- Bearing for the fold hinge of a drone's arm, one from each side of the hinge's tongue.
- Pin: hardened stainless steel, 7.96 mm.
- Tongue: aluminium, 16 mm wide, with a 10.00 mm bore right through.
- Fork around the tongue: 18.2 mm between its cheeks. The tongue must not rub on them. The fork's floor is 8.5 mm from the pin's axis, and its corners with the cheeks are rounded to 2.6 mm.
- Motion: 102 degrees, by hand, a few times a day.
- Load on the two bushes together: 5.4 kN standing still at full thrust, and about 13 kN for an instant if an arm is dropped.
- Open to dust and rain; greased at service.
- 1,920 a year.

The joint moves slowly and seldom but is loaded hard, which suits a plain phosphor bronze bush. Each is 8.5 mm long with its flange, so full thrust presses it with 2,700 / (8 × 8.5) = 40 MPa, and a dropped arm with about 95 MPa.

It is turned, bored and parted in one chucking, which keeps bore and outside concentric. The outside is 10.04 mm, a 0.04 mm press fit, with a 0.4 mm chamfer to start it. Pressing closes the bore, so it is made 8.03 mm to end at about 8.00, leaving 0.04 mm on the pin.

An 11.5 mm flange, 1 mm thick, keeps the tongue off the cheek. Two flanges fill the fork to within 0.2 mm. Their rims reach 5.75 mm from the pin's axis, and the fork's corners begin to round at 5.9 mm, so the flanges meet the cheeks with their flat faces. A 13 mm flange would reach 6.5 mm. That would leave the rims 0.03 mm a side in place of 0.1 mm, and the hinge would run on their sharp edges. The 7.5 mm barrels leave a 1 mm gap between them, where grease can collect.

The part in CadQuery (millimetres):

```python
"""Hinge bush."""

import cadquery as cq

BUSH_D, BUSH_L, BUSH_FLANGE_D, BUSH_FLANGE_T, BUSH_TIGHT, BUSH_BORE = 10, 7.5, 11.5, 1, 0.04, 8.03     # the flange clears the fork's rounded corners; the bore closes to 8 as it is pressed in
BUSH_PROFILE = [(BUSH_BORE / 2, BUSH_FLANGE_T), (BUSH_FLANGE_D / 2, BUSH_FLANGE_T), (BUSH_FLANGE_D / 2, 0), ((BUSH_D + BUSH_TIGHT) / 2, 0),
                ((BUSH_D + BUSH_TIGHT) / 2, 0.4 - BUSH_L), ((BUSH_D + BUSH_TIGHT) / 2 - 0.4, -BUSH_L), (BUSH_BORE / 2, -BUSH_L)]

result = cq.Workplane("XZ").polyline(BUSH_PROFILE).close().revolve(360, (0, 0, 0), (0, 1, 0))
```
